- Hinge pin between a vehicle's frame and its suspension rocker, which tilts 2.4° each way. 600 a year.
- Datum: the frame post's outer face, measured inward along the pin.
- 0 to 20 mm: the post, with a 15 mm hole, countersunk at 90° to 20 mm across at the outer face.
- 20 to 23 mm: shim rings. 23 to 35 mm: the ball of a spherical plain bearing, bore 15 mm. 35 to 38 mm: shim rings again.
- A cover's skin lies 1 mm outside the datum.
- The ball's middle bears up to 3.7 kN across the pin.
- It is fitted from outside, before the cover, and must come out again for service. Dry, indoors.

With 1 mm to the cover, nothing may stand out of the post. So the pin gets a countersunk head, 19 mm across, that lies flush and stops it from moving inward. A standard circlip behind the last shims, in a 14.3 mm groove at 38 mm, holds the other way. Take off the circlip, and the pin pushes out.

The load acts 9 mm from the post: 3,700 N × 9 mm is 33 N m. On a 15 mm pin that makes about 100 MPa, easy for C45 without hardening. The groove lies beyond the ball, where no bending is left.

It is turned from bar, grooved, parted off, faced at the head and blackened. The shank is 14.98 mm, so it slides through post and ball by hand. A 1 mm chamfer at the tip, 42 mm in, leads it through the shims.

The model, in build123d:

```python
"""Rocker pin."""

from build123d import *

ROCKER_POST = (20, 30)
BALL_BORE = 15
BALL_WIDTH = 12
SHIM_PACK = 3
ROCKER_PIN_SINK = 20
CIRCLIP, CLIP_WIDTH = {10: (9.6, 1.8, 3.3), 15: (14.3, 2.2, 3.6), 16: (15.2, 2.2, 3.7)}, 1.1  # DIN 471: groove, back and lugs


def half_section(points):
    """A turned piece's half section through (diameter, z) points, in the XZ plane."""
    with BuildSketch(Plane.XZ, mode=Mode.PRIVATE) as shape:
        with BuildLine():
            Polyline(*[(d / 2, z) for d, z in points], close=True)
        make_face()
    return shape.sketch


ROCKER_GROOVE = ROCKER_POST[0] + 2 * SHIM_PACK + BALL_WIDTH

d, groove, head, end = BALL_BORE - 0.02, CIRCLIP[BALL_BORE][0], ROCKER_PIN_SINK - 1, ROCKER_GROOVE + 4
with BuildPart() as pin:
    revolve(half_section([
        (0, 0), (head, 0), (head, 0.5), (d, (ROCKER_PIN_SINK - d) / 2), (d, ROCKER_GROOVE), (groove, ROCKER_GROOVE),
        (groove, ROCKER_GROOVE + CLIP_WIDTH), (d, ROCKER_GROOVE + CLIP_WIDTH), (d, end - 1), (d - 2, end), (0, end)]), Axis.Z)

result = pin.part
```
